An imaging platform straddles a wheat plot on four legs. This upright joins one steered wheel leg to the frame above it. Heights are from its foot.

- The leg lies against the outer face: M10 bolts at 27 and 205 mm, and 8 mm dowels at 80 and 260 mm, all on the centreline.
- A 50 mm square side rail is welded to the inner face between 360 and 410 mm.
- A second 50 mm square rail is welded on at the top and ends flush with the outer face, at 805 mm.
- A bridge truss is bolted to one flank by M10 bolts at 630 and 730 mm, at right angles to the leg's bolts.
- Worst load: 1000 N in any horizontal direction, 365 mm below the foot.
- No braces may reach into the crop.
- Outdoor use; eight a year.

The load bends the post most at the lower truss bolt: 1000 N x (365 + 630) mm = 995 N m. I take 50 mm square 6061-T6 tube to match the rails, with an 8 mm wall. Less the bolt holes its modulus is 11.8 cm³, so the stress is 84 of 240 MPa. A diagonal load bends the tube both ways at once, and brings a corner there to 103 at most. At the side rail's weld 775 N m gives 47 MPa, or 67 in a corner when the load is diagonal, where the softened alloy allows about 96; a 3 mm wall would reach 131.

All four bolt holes are reamed to 16 mm through both walls. They take sleeves that are pressed in after welding, so the bolts cannot crush the tube and no heat reaches the worst section.

The dowel holes go through the outer wall only, reamed to 8.02 mm for a slip fit. The tube is sawn to 805 mm with a 45° mitre at the top, which closes the corner with the upper rail.

The model, in build123d:

```python
"""Post."""

from collections import namedtuple
from build123d import *

RIGHT = (1, 0, 0)
BACK = (0, 1, 0)
SIDES = (-1, 1)
STAND = (Align.CENTER, Align.CENTER, Align.MIN)
PITCH = {3: 0.5, 4: 0.7, 5: 0.8, 6: 1, 8: 1.25, 10: 1.5, 12: 1.75, 16: 1.5}  # M16 is fine
TAP_DRILL = {3: 2.5, 4: 3.3, 5: 4.2, 6: 5, 8: 6.8, 10: 8.5, 12: 10.2, 16: 14.5}
PIN_FIT = 0.02  # holes for ISO 2338 pins are reamed so much under size to press, or over size to slip
Bore = namedtuple("Bore", "at into d depth kind sink")


def reamed(spots, into, d, depth, blind=False):
    return [Bore(at, into, d, depth, "seat" if blind else "reamed", 0) for at in spots]


def drill_depth(hole):
    """A blind thread is drilled three pitches deeper than it is tapped."""
    return hole.depth + 3 * PITCH[hole.d] if hole.kind == "blind" else hole.depth


TUBE = 50
POST_WALL = 8
TUBE_CORNER = 1
FRAME_TOP = 1450
TRUSS_H = 250
LEG_BOTTOM = 645
LEG_TOP = 925
POST_L = FRAME_TOP - LEG_BOTTOM
TRUSS_Z = FRAME_TOP - TRUSS_H / 2
POST_SLEEVE_D = 16
TRUSS_BOLTS = [TRUSS_Z + s * 50 for s in SIDES]
LEG_BOLTS = (672, 850)
BLOCK_H = 40  # bearing blocks
BLOCK_Z = (725, LEG_TOP - BLOCK_H / 2)  # their middles
LEG_DOWEL_D = 8
POST_HOLES = (reamed([(0, -TUBE / 2, z - LEG_BOTTOM) for z in LEG_BOLTS], BACK, POST_SLEEVE_D, TUBE)
              + reamed([(-TUBE / 2, 0, z - LEG_BOTTOM) for z in TRUSS_BOLTS], RIGHT, POST_SLEEVE_D, TUBE))
POST_DOWELS = reamed([(0, -TUBE / 2, z - LEG_BOTTOM) for z in BLOCK_Z], BACK, LEG_DOWEL_D + PIN_FIT, POST_WALL)


def facing(at, way, along=None):
    """A place whose z points that way, and whose x lies along the other."""
    return Plane(at, x_dir=along, z_dir=way).location


def drill(holes):
    for hole in holes:
        with Locations(facing(hole.at, hole.into)):
            Cylinder(hole.d / 2, hole.depth, align=STAND, mode=Mode.SUBTRACT)
            if hole.kind == "blind":
                Cylinder(TAP_DRILL[hole.d] / 2, drill_depth(hole), align=STAND, mode=Mode.SUBTRACT)
            if hole.sink:
                Cone(hole.sink / 2, hole.d / 2, (hole.sink - hole.d) / 2, align=STAND, mode=Mode.SUBTRACT)


def square_tube(plane, size, wall, length):
    with BuildSketch(plane) as section:
        RectangleRounded(size, size, TUBE_CORNER)
        Rectangle(size - 2 * wall, size - 2 * wall, mode=Mode.SUBTRACT)
    extrude(section.sketch, amount=length)


def mitre(at, outward):
    split(bisect_by=Plane(at, z_dir=outward), keep=Keep.BOTTOM)


with BuildPart() as post:
    square_tube(Plane.XY, TUBE, POST_WALL, POST_L)
    mitre((0, -TUBE / 2, POST_L), (0, 1, 1))
    drill(POST_HOLES + POST_DOWELS)

result = post.part
```
